A motor's rotor is a pack of two laminated halves with permanent magnets. This plate is used twice in it: at the front end and between the halves. Forty thousand a year.

Angles count from the shaft's key. Eight 5 mm rods clamp the pack, on a 72 mm circle at 22.5 degrees and every 45 degrees on. The magnets are 12 mm thick. Their middles stand 3.75 degrees to one side of 0, 45, 90 and so on in the front half, and as far to the other side in the rear half. They lie between radii 18.2 and 42.2 mm, and their ends face the plate. The rotor is 90 mm across.

The pack is pushed onto the shaft from behind. The shaft is 24.07 mm thick, with a key 8 mm wide whose top is at radius 15 mm, level with the middle plate. At the front it steps up to 25.07 mm for 3 mm, the last 0.7 mm tapered, and there the front plate must hold by itself. Peak torque is 18 N m. The pack is soaked in resin, and balancing putty must stay on the front plate's face at 2000 rpm.

A magnetic plate would short-circuit the magnets at their ends, so I use 304 stainless, stamped 3 mm thick. At 86 mm it covers the magnets and stays 2 mm inside the rotor's 90 mm diameter all round.

One bore, reamed to 25 mm, serves both places. At the front it grips the 25.07 mm step; in the middle it clears the shaft. A 0.3 mm chamfer leads it on. The keyway, 8.04 mm wide and 15.3 mm deep from the axis, is needed in both: the middle plate takes the key, and the front plate has to pass over it. If the key alone had to carry 18 N m, it would press on 2.5 × 3 mm at radius 13.75 mm, about 175 MPa.

Eight 5.1 mm holes take the rods. Eight more of 5 mm, midway between them, anchor the putty. Eight 12 mm openings further in save about 20 g a plate and let the resin in.

CAD program (FreeCAD, mm):

```python
"""Rotor plate."""

import FreeCAD as App
import Part
from FreeCAD import Vector
from math import cos, radians, sin

POLES = 8
ROD_PCD = 72
ROD_HOLE = 5.1
PLATE_D, PLATE_T, PLATE_LEAD = 86, 3, 0.3
VENT_D, VENT_PCD = 12, 47  # lighten the plates and let the resin in
ANCHOR_D = 5
KEY_W = 8
KEY_IN_HUB = 3.3
KEY_PLAY = 0.04
FRONT_SEAT_D = 25
PACK_SEAT_D = 24


def polar(radius, angle):
    return radius * cos(radians(angle)), radius * sin(radians(angle))


def circle_of(pcd, angles):
    """Places on a bolt circle."""
    return [Vector(*polar(pcd / 2, a), 0) for a in angles]


POLE_PITCH = 360 / POLES
POLE_ANGLES = [POLE_PITCH * (k + 0.5) for k in range(POLES)]
PLATE_HOLES = ((ROD_HOLE, ROD_PCD, POLE_ANGLES), (VENT_D, VENT_PCD, POLE_ANGLES), (ANCHOR_D, ROD_PCD, [k * POLE_PITCH for k in range(POLES)]))


def rotor_disc(bore):
    disc = Part.makeCylinder(PLATE_D / 2, PLATE_T)
    holes = [Part.makeCylinder(bore / 2, PLATE_T)]
    for d, pcd, angles in PLATE_HOLES:
        for place in circle_of(pcd, angles):
            holes.append(Part.makeCylinder(d / 2, PLATE_T, place))
    disc = disc.cut(holes)
    return disc.cut(Part.makeCone(bore / 2 + PLATE_LEAD, bore / 2, PLATE_LEAD))


plate = rotor_disc(FRONT_SEAT_D)
key_width = KEY_W + KEY_PLAY
keyway = Part.makeBox(PACK_SEAT_D / 2 + KEY_IN_HUB, key_width, PLATE_T, Vector(0, -key_width / 2, 0))
plate = plate.cut(keyway)

result = plate
Part.show(result)
```
